On a cloth wing, this part joins a rib to the spar where they cross. The spar is a 6 mm carbon tube; its axis is the datum. The rib is a 2 mm carbon rod that crosses at a right angle with its axis 5 mm above the spar's, and the wing cloth lies on top of the rib. A 0.6 mm cord bends the rib to its camber, with roughly 20 N. It runs parallel to the rib and must be held 5 mm below the spar's axis. The wing's peak moment of about 4.7 N m, shared by five ribs, puts some 2.5 N on each crossing, up and down 5.5 times a second. Each robot has eight such crossings, so 40 parts are needed a year.

Three lines cross here at three heights, and every gram on the wing has to be flapped, so I want one small piece. Sintered PA12 forms the crossing holes and the groove without tools.

A ring 8 mm long and 8.6 mm across slides along the spar; its 6.3 mm bore leaves a film's room for glue. Above it stands a saddle, 12 mm along the rib so that the rod cannot twist in it, and 6 mm along the spar. The rod drops into a 2.3 mm groove that is open at the top, and is glued there: dry, it could lift out, and swing 1.4 degrees in its 0.3 mm of play. The saddle's top ends 0.02 mm below the crest of a rod centred in the groove, so the cloth lies flat on both and can be bonded to the saddle. On the groove's floor the rod would lie 0.15 mm lower, with its crest 0.13 mm under the saddle's top; so rod and saddle are glued upside down on a flat board, before the cord is drawn tight. Under the groove 0.7 mm of nylon is left over the spar.

Below the ring, a 3 mm lug holds the cord in a 1.2 mm eye at the asked 5 mm, wide enough to thread by hand.

The model, in CadQuery:

```python
"""Rib bracket. A ring on the spar; the rib lies in the groove of its saddle, the membrane is bonded on top, and the bowstring passes below."""

import cadquery as cq

PRINT_PLAY = 0.3  # on the diameter or width of a printed seat, bonded or loose
SPAR_D = 6
ROD_D = 2
RIB_Z = 5
BRACKET_RING, BRACKET_W, SADDLE = 8.6, 8, (12, 6)
STRING_EYE = 1.2
STRING_LUG = 3
KING_POST = 5


def string_lug():
    """An eye for the bowstring, along z through the origin; its foot points to -x."""
    return (
        cq.Workplane("XY")
        .circle(STRING_LUG / 2)
        .extrude(STRING_LUG / 2, both=True)
        .moveTo(-STRING_LUG / 4, 0)
        .rect(STRING_LUG / 2, STRING_LUG)
        .extrude(STRING_LUG / 2, both=True)
        .moveTo(0, 0)
        .circle(STRING_EYE / 2)
        .cutThruAll()
    )


def rib_groove():
    return (
        cq.Workplane("YZ", origin=(0, 0, RIB_Z))
        .center(0, 1)
        .slot2D(2 + ROD_D + PRINT_PLAY, ROD_D + PRINT_PLAY, 90)
        .extrude(SADDLE[0], both=True)
    )


top = RIB_Z + ROD_D / 2 - 0.02
ring = cq.Workplane("XZ").circle(BRACKET_RING / 2).extrude(BRACKET_W / 2, both=True)
saddle = (
    cq.Workplane("XZ")
    .polyline([(-3, 0), (3, 0), (SADDLE[0] / 2, 3), (SADDLE[0] / 2, top), (-SADDLE[0] / 2, top), (-SADDLE[0] / 2, 3)])
    .close()
    .extrude(SADDLE[1] / 2, both=True)
)
lug = string_lug().rotate((0, 0, 0), (0, 1, 0), 90).translate((0, 0, -KING_POST))
bore = cq.Workplane("XZ").circle((SPAR_D + PRINT_PLAY) / 2).extrude(BRACKET_W / 2, both=True)

result = ring.union(saddle).union(lug).cut(bore).cut(rib_groove())
```
